An unmanned aircraft's right outer wing panel plugs into the centre wing, and this piece closes its root and holds everything that crosses the joint; 60 a year, used outdoors. From the root's leading edge on the flat underside (y aft, z up), the section is 257 mm long and 26 high, with 10 x 1 mm spar strips at y 76 inside both skins, which are 0.3 mm thick; a bent blade, 4.76 x 12 mm, enters 80 mm along the panel at y 73, z 6.5 to 18.5. The centre wing lies 7.5° off the panel's line, and along its direction it expects two 3 mm pins, 20 mm long and half sunk here (y 15, z 9; y 195, z 7), an 18 x 7 x 9 mm plug (y 146, z 11.5), and a 12 x 6 mm tongue (y 118, z 7 to 13) that reaches 17 mm in and takes an M3 screw from above, 11 mm in; the joint carries 20 N m and 52 N.

Two directions meet in this part: the blade's socket follows the panel, while pins, plug and tongue follow the centre wing, 7.5° away. Sintered PA12 makes both in one piece, without angled set-ups.

The socket reaches 84 mm into the panel between the spar strips. The blade is glued in for good, so its pocket has 0.3 mm of play for epoxy. At 20 N m the peak pressure is about 6 × 20,000 / (4.76 × 80²) = 4 MPa.

The tongue is solid and tapers over its last 3 mm to find its pocket. A 4 mm hole right through it takes an M3 insert, and a 4 mm wide rib behind the end plate backs its root. Pins sit 10 mm deep in 3.3 mm holes.

The end plate is 1.2 mm thick, with an 8 mm flange under the skins. The flange is cut away for the spar strips, so a bar from y 40 to the plug's sleeve at y 136 bridges the gaps.

The part in CadQuery (millimetres):

```python
"""Right root rib."""

import math
import cadquery as cq

BOND = 0.1  # glue line
SLIP = 0.3  # play of a rod, tube or disc in a sintered or laser-cut hole
SHELL = 0.8  # least wall of the sintered pieces
CENTRE_HALF, ROOT_CHORD = 408, 257
MID_SPAN, MID_CHORD, MID_LEAD, DIHEDRAL = 633, 177, -3, 7.5
AIRFOIL = [(4, 1.0), (8, 0.26), (18, 0.06), (30, 0.022), (24, 0.014), (21, 0.014), (30, 0.022), (15, 0.085), (10, 0.2), (7, 0.4), (5, 0.7),
           (4, 1.0), (4, 1.35), (3, 1.9), (3, 2.3), (3, 3.0), (3, 4.0)]
SKIN = 0.3
TRAILING_EDGE = 2 * SKIN + BOND
LINING = SKIN + BOND  # how far the frame lies under the outer face
SPAR_ROOT, SPAR_END = 76, 29  # the spar, and the skins' seam under it
MID_CAP = (10, 1)
END_PLATE = 1.3
END_FLANGE = 8
JOINER_Y, JOINER_T, JOINER_LOW, JOINER_H, JOINER_ARM, JOINER_PLAY = 73, 4.76, 6.5, 12, 80, 0.2
SOCKET_LENGTH, SOCKET_WALL = 84, 1.3
PANEL_PINS, PANEL_PIN_D, PANEL_PIN_L = ((15, 9), (195, 7)), 3, 20
TONGUE_Y, TONGUE_Z, TONGUE_W, TONGUE_H, TONGUE_L, TONGUE_HOLE = 118, 7, 12, 6, 17, 11
TONGUE_LEAD = 1.5
PANEL_PLUG, PANEL_PLUG_AT = (18, 7, 9), (146, 11.5)  # six-way self-mating connector: width, height, depth
WALL = 1.2


def sin(degrees):
    return math.sin(math.radians(degrees))


def cos(degrees):
    return math.cos(math.radians(degrees))


def tan(degrees):
    return math.tan(math.radians(degrees))


def block(x0, x1, y0, y1, z0, z1):
    return cq.Workplane(origin=(x0, y0, z0)).box(x1 - x0, y1 - y0, z1 - z0, centered=False)


def rod(d, start, length):
    """A rod along x."""
    return cq.Workplane("YZ", origin=start).circle(d / 2).extrude(length)


def on_arc(y, z, radius, heading):
    return y - radius * sin(heading), z - radius * cos(heading)


def airfoil(lead, chord):
    """The section's arcs as (centre y, centre z, radius, heading, degrees turned)."""
    arcs, y, z, heading = [], 0.0, 0.0, 0
    for turn, radius in AIRFOIL:
        arcs.append((*on_arc(y, z, -radius, heading), radius, heading, turn))
        heading += turn
        y, z = on_arc(*arcs[-1][:3], heading)
    nose = next(a[0] - a[2] for a in arcs if a[3] <= 90 < a[3] + a[4])
    size = (chord + TRAILING_EDGE / tan(heading)) / (y + z / tan(heading) - nose)
    return [(lead + (a - nose) * size, b * size, r * size, h, turn) for a, b, r, h, turn in arcs]


def mid_row(u):
    """Leading edge and chord, u from the mid panel's root."""
    return MID_LEAD * u / MID_SPAN, ROOT_CHORD + (MID_CHORD - ROOT_CHORD) * u / MID_SPAN


def spar_at(u):
    return SPAR_ROOT + (SPAR_END - SPAR_ROOT) * u / MID_SPAN


def cap_top(u):
    """Height of a mid panel's upper spar cap, which follows the skin, at its front edge."""
    return top_at(u, spar_at(u) - MID_CAP[0] / 2, LINING)


def top_at(u, y, inset=0.0):
    """Height of the upper face, or of what lies inset under it."""
    arcs = [a for a in airfoil(*mid_row(u)) if a[3] >= 105]
    a, b, r, *_ = next((a for a in arcs if y <= on_arc(a[0], a[1], a[2] - inset, a[3] + a[4])[0]), arcs[-1])
    return b + math.sqrt((r - inset) ** 2 - (y - a) ** 2)


def wing_section(u, inset, tail):
    """The section at u, drawn in by inset and cut off where it is tail thick."""
    arcs = airfoil(*mid_row(u))
    y, z, r, h, _ = arcs[0]
    outline = cq.Workplane("YZ", origin=(u, 0, 0)).moveTo(*on_arc(y, z, r - inset, h))
    for y, z, r, h, turn in arcs:
        end = on_arc(y, z, r - inset, h + turn)
        outline = outline.threePointArc(on_arc(y, z, r - inset, h + turn / 2), end)
    aft = end[0] + (end[1] - inset - tail) / tan(sum(turn for turn, _ in AIRFOIL))
    return outline.lineTo(aft, inset + tail).lineTo(aft, inset).close().val()


def mid_body(u0, u1, inset=0.0, tail=TRAILING_EDGE):
    return cq.Workplane(obj=cq.Solid.makeLoft([wing_section(u, inset, tail) for u in (u0, u1)], True))


def seen(part):
    """A part of the centre panel, seen from the mid panel's origin."""
    return part.translate((-CENTRE_HALF, 0, 0)).rotate((0, 0, 0), (0, 1, 0), DIHEDRAL)


def joiner_slot(x0, x1, fit):
    """The joiner's pocket, from its flared mouth at x0 to its floor at x1."""
    return (
        cq.Workplane("YZ", origin=(x0, JOINER_Y, JOINER_LOW + JOINER_H / 2))
        .rect(JOINER_T + 1.6, JOINER_H + 1.6)
        .workplane(offset=4)
        .rect(JOINER_T + fit, JOINER_H + fit)
        .workplane(offset=x1 - x0 - 4)
        .rect(JOINER_T + fit, JOINER_H + fit)
        .loft(ruled=True)
    )


def joiner_socket(x0, x1, cap, tops):
    half = (JOINER_T + JOINER_PLAY) / 2 + SOCKET_WALL
    side = [(x0, LINING + cap[1] + BOND / 2), (x1, LINING + cap[1] + BOND / 2), (x1, tops[1] - cap[1] - BOND / 2), (x0, tops[0] - cap[1] - BOND / 2)]
    return cq.Workplane("XZ", origin=(0, JOINER_Y, 0)).polyline(side).close().extrude(half, both=True)


def cap_ways(x0, x1, cap, top, play):
    y0, y1 = SPAR_ROOT - cap[0] / 2 - play, SPAR_ROOT + cap[0] / 2 + play
    return block(x0, x1, y0, y1, 0, LINING + cap[1] + BOND / 2).union(block(x0, x1, y0, y1, top - cap[1] - BOND / 2, 40))


def plug_room(x0, x1, grow):
    """Round the panel connector, along the centre panel's x."""
    y, z = PANEL_PLUG_AT
    return block(x0, x1, y - PANEL_PLUG[0] / 2 - grow, y + PANEL_PLUG[0] / 2 + grow, z - PANEL_PLUG[1] / 2 - grow, z + PANEL_PLUG[1] / 2 + grow)


def tongue_room(x0, x1):
    return block(x0, x1, TONGUE_Y - TONGUE_W / 2, TONGUE_Y + TONGUE_W / 2, TONGUE_Z, TONGUE_Z + TONGUE_H)


def tongue_taper(x0, x1):
    return (
        cq.Workplane("YZ", origin=(x0, TONGUE_Y, TONGUE_Z + TONGUE_H / 2))
        .rect(TONGUE_W - 2 * TONGUE_LEAD, TONGUE_H - 2 * TONGUE_LEAD)
        .workplane(offset=x1 - x0)
        .rect(TONGUE_W, TONGUE_H)
        .loft(ruled=True)
    )


def mitre_at(z):
    return CENTRE_HALF - z * tan(DIHEDRAL)


STIFFENER = (40, PANEL_PLUG_AT[0], 10, 10 + WALL)  # bridges the gaps that the spar caps leave in the flange


def make_left_root_rib():
    """Closes the mid panel's root. Pins, tongue and connector point along the centre panel, the way the joiner's free arm goes into it."""
    flange, lead = END_PLATE + END_FLANGE, CENTRE_HALF - TONGUE_L + 2 * TONGUE_LEAD
    rib = (
        mid_body(BOND, END_PLATE)
        .union(mid_body(END_PLATE, flange, LINING, SHELL))
        .cut(mid_body(END_PLATE, flange + 1, LINING + SHELL + BOND, 1))
        .cut(cap_ways(END_PLATE, flange, MID_CAP, cap_top(flange), 1))
        .union(joiner_socket(END_PLATE, SOCKET_LENGTH, MID_CAP, [cap_top(END_PLATE), cap_top(SOCKET_LENGTH)]))
        .union(block(END_PLATE, flange, *STIFFENER))
        .union(block(END_PLATE, flange, TONGUE_Y - 2, TONGUE_Y + 2, LINING + SHELL / 2, top_at(flange, TONGUE_Y + 2, LINING + BOND)))  # backs the tongue
    )
    for y, z in PANEL_PINS:
        rib = rib.union(seen(rod(PANEL_PIN_D + 3, (mitre_at(z) - 2, y, z), 13)))
    rib = (
        rib.union(seen(plug_room(CENTRE_HALF - 4, CENTRE_HALF + PANEL_PLUG[2] - 1, WALL)))
        .cut(block(-10, BOND, -20, 2 * ROOT_CHORD, -10, 40))
        .union(seen(tongue_room(lead, CENTRE_HALF - 0.5)))
        .union(seen(tongue_taper(CENTRE_HALF - TONGUE_L, lead)))
        .cut(joiner_slot(0, JOINER_ARM + 1, SLIP))
    )
    for y, z in PANEL_PINS:
        rib = rib.cut(seen(rod(PANEL_PIN_D + SLIP, (mitre_at(z) - 2, y, z), PANEL_PIN_L / 2 + 2)))
    screw = cq.Workplane(origin=(CENTRE_HALF - TONGUE_HOLE, TONGUE_Y, TONGUE_Z)).circle(4 / 2).extrude(TONGUE_H)  # for an M3 insert
    return rib.cut(seen(plug_room(CENTRE_HALF - 4, CENTRE_HALF + PANEL_PLUG[2], BOND))).cut(seen(screw))


result = make_left_root_rib().mirror("YZ")
```
